In a Type 2 car connector, the signal contacts must connect last and part first, so that the car stops drawing current before the power contacts open. Each takes a 3 mm pin from the front. It sits in a nylon hole, 5.7 mm wide just inside the rear face, our datum, and 5.1 mm at a lip 31.7 mm ahead. The power sockets beside it end 31.5 mm ahead and begin to grip about 4 mm behind their tips. A retainer with a 3.5 mm hole stands 2.2 mm behind the datum. A wire of up to 0.75 mm² is attached, a 3 × 1.5 mm O-ring must keep water out, and 60,000 are made a year.

To part first, this contact must grip deeper than its neighbours. I set its tip 8 mm behind theirs, 23.5 mm ahead of the datum, and bore the first 1 mm as a plain 3.4 mm guide that doesn't hold the pin. The grip starts just behind it, 6 mm deeper than that of the power contacts.

A tip level with theirs, with a 9 mm guide to the same grip, doesn't surely part first. The guide is metal and clears the pin by only 0.2 mm a side, while a tip that far forward can shift 0.25 mm in its hole. A mere touch carries the signal, so it may last until the pin leaves the tip, 4 mm after the power contacts have lost their grip. With the tip set back, the pin loses all touch here while the power contacts still have 4 mm of grip left.

Two crossed slits make four fingers, 15 mm long. The gripping land is 2.88 mm, so a 3 mm pin opens each finger by 0.06 mm. The tips swing a little further, about 0.08 mm, and have 0.33 mm before they touch the nylon. Chromium copper, silver-plated, springs well and conducts.

A 12 degree cone leads the pin into the land. At the back, a groove with a 3.2 mm root squeezes the O-ring by 15%, a 6.8 mm collar is held by the retainer, and a 3.2 mm barrel with a 1.5 mm bore takes the crimp.

The part in CadQuery (millimetres):

```python
"""Pilot socket. The pin enters from +z; the datum, the nylon's rear face, is at z = -4 (SOCKET_SEAT)."""

from math import radians, tan
import cadquery as cq

WALL = 3
BARREL_L = 12  # crimp barrel
NOSE_L = 34.5
WELL_DEPTH = 35.5
FLOOR, TUBE_END = NOSE_L - WELL_DEPTH, NOSE_L - 5.5  # z of the connector's inner floor, and of the front end of the nylon tube round this socket
TUBE_LIP = 1.3
PILOT = dict(guide=1, bore=2.88, relief=3.2, body=4.6, root=3.2, collar=6.8, barrel=3.2, wire=1.5)
SETBACK = 8  # behind the power sockets' tips, so that the pin leaves this contact first
SOCKET_TIP = TUBE_END - TUBE_LIP - 0.2 - SETBACK
SOCKET_FLOOR, RELIEF_END, SOCKET_LAND, SLIT_W, SLIT_ROOT = 1, 3, 2.7, 0.6, 4.5
LEAD_L = 1.2
LEAD_ANGLE = 12
ORING_GROOVE = 2
SOCKET_SEAT = FLOOR - WALL
SOCKET_BACK = -6
SOCKET_END = SOCKET_BACK - BARREL_L


def turn(*profile):
    """A body of revolution about z from (radius, z) corners."""
    return cq.Workplane("XZ").polyline(profile).close().revolve(360, (0, 0), (0, 1))


body, root, collar, barrel, bore, relief = (
    PILOT[k] / 2 for k in ("body", "root", "collar", "barrel", "bore", "relief")
)
tip, lead_in = SOCKET_TIP, SOCKET_TIP - PILOT["guide"]
guide = bore + LEAD_L * tan(radians(LEAD_ANGLE))
mouth = body - 0.4

# Outside, with the O-ring groove in front of the collar
socket = turn(
    (0, tip),
    (body, tip),
    (body, SOCKET_SEAT + ORING_GROOVE),
    (root, SOCKET_SEAT + ORING_GROOVE),
    (root, SOCKET_SEAT),
    (collar, SOCKET_SEAT),
    (collar, SOCKET_BACK),
    (barrel, SOCKET_BACK),
    (barrel, SOCKET_END),
    (0, SOCKET_END),
)

# Pin bore: 45 degree mouth, guide, lead-in, gripping land, relief
pin_bore = turn(
    (0, tip),
    (mouth, tip),
    (guide, tip - (mouth - guide)),
    (guide, lead_in),
    (bore, lead_in - LEAD_L),
    (bore, lead_in - SOCKET_LAND),
    (relief, lead_in - SOCKET_LAND),
    (relief, RELIEF_END),
    (bore, RELIEF_END),
    (bore, SOCKET_FLOOR),
    (0, SOCKET_FLOOR),
)
socket = socket.cut(pin_bore)

# Wire hole in the crimp barrel
socket = socket.faces("<Z").workplane().hole(PILOT["wire"], SOCKET_BACK - 2 - SOCKET_END)

# Crossed slits that part the spring fingers
slit = (
    cq.Workplane("XY", origin=(0, 0, SLIT_ROOT))
    .rect(2 * collar, SLIT_W)
    .extrude(tip - SLIT_ROOT)
)
for angle in (0, 90):
    socket = socket.cut(slit.rotate((0, 0, 0), (0, 0, 1), angle))

result = socket
```
